The driver of a walking machine sits in a tube frame that sticks out ahead of the chassis. Design the cross member at its root.

Datum: the front face of the chassis beam, the centre plane, and the frame's underside. The beam's face covers heights from 5 to 125 mm. Two 50 mm square side rails meet that face with their centre lines at ±275 mm and spread outward by 80 mm over 740 mm going forward. The member fits between them. A seat rail, 100 mm wide and 50 mm high, butts against the middle of its front, undersides level.

Above 58 mm height there are cylinder brackets: 10 mm thick pads on the beam's face outboard of 252 mm, and lugs ahead of them outboard of 257 mm. Between 228 and 257 mm the lugs begin 51 mm ahead of the face.

A 75 kg person may stand at the front bar, 790 mm out. All joints are welded. Outdoor use; one a year.

Someone on the front bar puts 736 N × 0.79 m = 0.58 kN m into the root of the frame. The rails are only 50 mm high, so I make this member 100 mm high and lay it flat against the chassis beam. It overlaps the beam by 95 mm, and welds along its top and bottom then work about 95 mm apart, with some 6 kN each. A 50 mm tube would double that.

It is 100 × 50 × 4 box tube in S235, which is ample at this load and easy to weld. The 50 mm depth stays just behind the bracket lugs, and the ends stop just short of the pads.

The ends are sawn at 6.2° to follow the spreading rails, with a mean length of 505 mm. They meet the rails without packing, and the seat rail lands on a plain flat face.

The rails cover only the lower 50 mm of each end. A plain tube would be open above them, 42 mm wide and 46 mm high, so rain would run in, stand up to the rails' top and rust it from inside. So each end is capped before the member goes on the chassis: a 4 mm plate of 40 × 90 mm is let in flush, the 1 mm gap all round it filled with weld and ground flat, as the pads leave only 1 mm beside it. A 5 mm hole in the front lets out the hot air, which would otherwise blow through the last of that weld. The seat rail covers the hole, and is welded all round to keep the rain out.

CAD program (CadQuery, mm):

```python
"""Cab back. The origin is the middle of one end: the beam's face lies at y = 25, the frame's underside at z = -50, the centre plane at x = 252.6, and forward is -Y."""

from math import atan2, cos, degrees, radians, tan
import cadquery as cq

CAGE = 50
CAB_W = 760
CAB_Y = -790
CAB_X, CAB_ROOT_X = (CAB_W - CAGE) / 2, 275  # rail centres at the front and at the chassis
CAB_DEPTH = -CAB_Y - CAGE
CAB_SPLAY = degrees(atan2(CAB_X - CAB_ROOT_X, CAB_DEPTH))
CAB_CAP_T, CAB_VENT = 4, 5  # plates let into the ends, and the hole that lets out hot air while they are welded

# box tube along X, with its two mitres
w, h, wall = CAGE, 100, 4
length = 2 * CAB_ROOT_X + CAGE * (tan(radians(CAB_SPLAY)) - 1 / cos(radians(CAB_SPLAY)))

start, end = (w * tan(radians(m)) for m in (CAB_SPLAY, -CAB_SPLAY))
between = (
    cq.Workplane("XY")
    .polyline([(-start, -w), (length - end, -w), (length + end, w), (start, w)])
    .close()
    .extrude(h, both=True)
)

bore = (
    cq.Workplane("YZ", origin=(-w, 0, 0))
    .rect(w - 2 * wall, h - 2 * wall)
    .extrude(length + 2 * w)
    .edges("|X")
    .fillet(wall / 2)
)
vent = (  # behind the seat rail
    cq.Workplane("XZ", origin=(length / 2, -w / 2, -h / 4))
    .circle(CAB_VENT / 2)
    .extrude(-2 * wall)
)
cap = cq.Workplane("XY").box(2 * CAB_CAP_T, w - 1.5 * wall, h - 1.5 * wall)

tube = (
    cq.Workplane("YZ", origin=(-w, 0, 0))
    .rect(w, h)
    .extrude(length + 2 * w)
    .edges("|X")
    .fillet(1.5 * wall)
    .cut(bore)
    .cut(vent)
    # caps with the weld round them; the mitres trim them flush
    .union(cap.rotate((0, 0, 0), (0, 0, 1), -CAB_SPLAY))
    .union(cap.rotate((0, 0, 0), (0, 0, 1), CAB_SPLAY).translate((length, 0, 0)))
    .intersect(between)
)

result = tube
```
